Rigid inside of an air-driven vane; a soft skin with sealing lips and stop pads is moulded over it later. Datum: middle of the 9 mm long chamber, Z toward its open end, blade toward −Y; mm.

- Chamber: tip radius 9, heel radius 5. The skin needs at least 1.5 at the tip and 0.6 at heel and ends, and 1.5 thick pads within 7 overall thickness.
- Shaft: involute spline, 14 teeth, module 0.3, 25°, shift 0.5, 4.8 over tips, 3.75 root, flat 2.1 above the axis. Pressed on, no play.
- Hub ends: a stop sleeve at Z 4.3; a second vane at Z −5.55, reached through a 6.8 hole starting at Z −4.5. Ring lips need backing at both ends.
- Load: 0.75 N·m stop blow, at about 5.7 radius on the blade.
- 0 to 60 °C, damp air; lip squeeze is only 0.2, so size must hold.
- 3,000 a year.

Damp air rules out polyamide, which swells and would change the 0.2 mm squeeze. PBT-GF30 holds its size, and 3,000 pieces a year pay for a small mould.

The blade is 4 mm thick, which leaves 1.5 mm for each pad, and reaches 7.2 mm from the axis. A blow of 0.75 N·m puts 132 N on it at 5.7 mm radius. At the hub's edge, 1.6 mm further in, bending is about 11 MPa on a 4 × 7 mm section. Root fillets of 3 mm spread it into the 8.2 mm hub.

Necks of 6.4 mm back the ring lips. The long one passes the 6.8 mm hole to the other vane; turned end for end, it would not fit.

The mould leaves a tapered round pilot, because a core pin cannot hold the press fit. A broach then cuts the spline, 0.01 mm tight on each tooth and clear at tips, roots and flat. The walls of hub and blade have 0.5° of draft.

The part in FreeCAD (millimetres):

```python
"""Vane core. Hub and blade, with +Z toward the end housing; as moulded it has a round pilot for the broach"""

import math
import FreeCAD as App
import Part
from FreeCAD import Vector

MIDDLE_L = 12.9
CHAMBER_L = 9
PILOT_L = 3.6
MODULE, TEETH, PRESSURE_ANGLE, SHIFT = 0.3, 14, 25, 0.5
KEY_D = 4.8
KEY_FLAT = 2.1
KEY_ROOT_D = MODULE * (TEETH - 2.5 + 2 * SHIFT)
KEY_TOOTH = MODULE * (math.pi / 2 + 2 * SHIFT * math.tan(math.radians(PRESSURE_ANGLE)))
KEY_BORE_D, KEY_CLEAR, KEY_PRESS = 4.15, 0.02, 0.01  # the hubs are pressed on, each tooth 0.01 tight
KEY_PILOT_D, KEY_MOUTH_D = 3.9, 5
DRAFT, SMALL_R = 0.5, 0.3
HUB_D, CORE_L, NECK_D = 8.2, 7, 6.4
BLADE_T, BLADE_END, BLADE_ROOT_R = 4, 7.2, 3
GAP = 0.2
MIDDLE_END = MIDDLE_L / 2 + PILOT_L
PARTITION = 2 * (MIDDLE_END - CHAMBER_L)
OUTER_NECK_Z, INNER_NECK_Z = CHAMBER_L / 2 - GAP, -(CHAMBER_L + PARTITION) / 2  # from a vane's middle


def polar(diameter, angle):
    return Vector(diameter / 2 * math.cos(math.radians(angle)), diameter / 2 * math.sin(math.radians(angle)), 0)


def rims(part, diameter, z):
    """The round edges of that diameter, at height z."""
    rounds = [e for e in part.Edges if isinstance(e.Curve, Part.Circle) and abs(2 * e.Curve.Radius - diameter) < 1e-4]
    return [e for e in rounds if abs(e.Curve.Center.z - z) < 1e-4]


def spline(root_d, thickness):
    """Involute teeth, so thick on the pitch circle, the first toward +X; their round tips are the hubs' fillets"""
    pitch_d = MODULE * TEETH
    base_d = pitch_d * math.cos(math.radians(PRESSURE_ANGLE))

    def involute(diameter):
        angle = math.acos(min(base_d / diameter, 1))
        return math.tan(angle) - angle

    flank = [polar(d, math.degrees(thickness / pitch_d + involute(pitch_d) - involute(d))) for d in (KEY_ROOT_D, pitch_d, KEY_D)]
    other = [Vector(p.x, -p.y, 0) for p in flank]
    arc = Part.Arc(*flank).toShape()
    # The tip is an arc tangent to both flanks
    turn = arc.tangentAt(arc.LastParameter).getAngle(Vector(0, -1, 0))
    top = Vector(flank[-1].x + flank[-1].y * math.tan(turn / 2), 0, 0)
    edges = [
        arc,
        Part.Arc(flank[-1], top, other[-1]).toShape(),
        Part.Arc(other[2], other[1], other[0]).toShape(),
        Part.LineSegment(other[0], Vector(KEY_ROOT_D / 4, 0, 0)).toShape(),
        Part.LineSegment(Vector(KEY_ROOT_D / 4, 0, 0), flank[0]).toShape(),
    ]
    tooth = Part.Face(Part.Wire(edges)).extrude(Vector(0, 0, 2 * CHAMBER_L))
    tooth = tooth.translated(Vector(0, 0, -CHAMBER_L))
    teeth = [tooth.rotated(Vector(0, 0, 0), Vector(0, 0, 1), 360 * i / TEETH) for i in range(TEETH)]
    core = Part.makeCylinder(root_d / 2, 2 * CHAMBER_L, Vector(0, 0, -CHAMBER_L))
    return core.multiFuse(teeth).removeSplitter()


def hub_bore():
    """The spline as the broach cuts it: tight on the flanks, clear at tips, roots and flat"""
    flat = Part.makeBox(KEY_D, KEY_D, 2 * CHAMBER_L, Vector(-KEY_D / 2, KEY_FLAT + KEY_CLEAR, -CHAMBER_L))
    return spline(KEY_BORE_D, KEY_TOOTH - KEY_PRESS).cut(flat)


def hub_outline(z, inset):
    """Hub and blade in one outline at height z, with rounded blade roots, moved inward by inset"""
    side, end = BLADE_T / 2 - inset, -BLADE_END + inset
    root_r = BLADE_ROOT_R + inset
    root_x = BLADE_T / 2 + BLADE_ROOT_R
    root_y = -math.sqrt((HUB_D / 2 + BLADE_ROOT_R) ** 2 - root_x ** 2)
    angle = math.atan2(root_y, root_x)
    hub_r = HUB_D / 2 - inset
    touch_x, touch_y = hub_r * math.cos(angle), hub_r * math.sin(angle)
    mid_x = root_x - root_r * math.cos(angle / 2)
    mid_y = root_y - root_r * math.sin(angle / 2)

    def p(x, y):
        return Vector(x, y, z)

    return Part.Wire([
        Part.LineSegment(p(-side, end), p(side, end)).toShape(),
        Part.LineSegment(p(side, end), p(side, root_y)).toShape(),
        Part.Arc(p(side, root_y), p(mid_x, mid_y), p(touch_x, touch_y)).toShape(),
        Part.Arc(p(touch_x, touch_y), p(0, hub_r), p(-touch_x, touch_y)).toShape(),
        Part.Arc(p(-touch_x, touch_y), p(-mid_x, mid_y), p(-side, root_y)).toShape(),
        Part.LineSegment(p(-side, root_y), p(-side, end)).toShape(),
    ])


broached = True

bore = hub_bore()
slope = math.tan(math.radians(DRAFT))
part = Part.makeLoft([hub_outline(CORE_L / 2, 0), hub_outline(-CORE_L / 2, CORE_L * slope)], True, True)

# Necks back the ring lips; the long ones meet in the partition, and fit nowhere else
neck_l = OUTER_NECK_Z - INNER_NECK_Z
neck = Part.makeCylinder(NECK_D / 2, neck_l, Vector(0, 0, INNER_NECK_Z))
part = part.fuse(neck).removeSplitter()
part = part.makeFillet(SMALL_R, rims(part, NECK_D, CORE_L / 2) + rims(part, NECK_D, -CORE_L / 2))

# The pilot, which widens toward the long neck, and a lead-in at each end
pilot = Part.makeCone(KEY_PILOT_D / 2, KEY_PILOT_D / 2 + neck_l * slope, neck_l, Vector(0, 0, OUTER_NECK_Z), Vector(0, 0, -1))
part = part.cut(pilot)
for z, inward in ((OUTER_NECK_Z, -1), (INNER_NECK_Z, 1)):
    lead_in = Part.makeCone(KEY_MOUTH_D / 2, KEY_ROOT_D / 2, (KEY_MOUTH_D - KEY_ROOT_D) / 2, Vector(0, 0, z), Vector(0, 0, inward))
    part = part.cut(lead_in)
if broached:
    part = part.cut(bore)

result = part
Part.show(result)
```
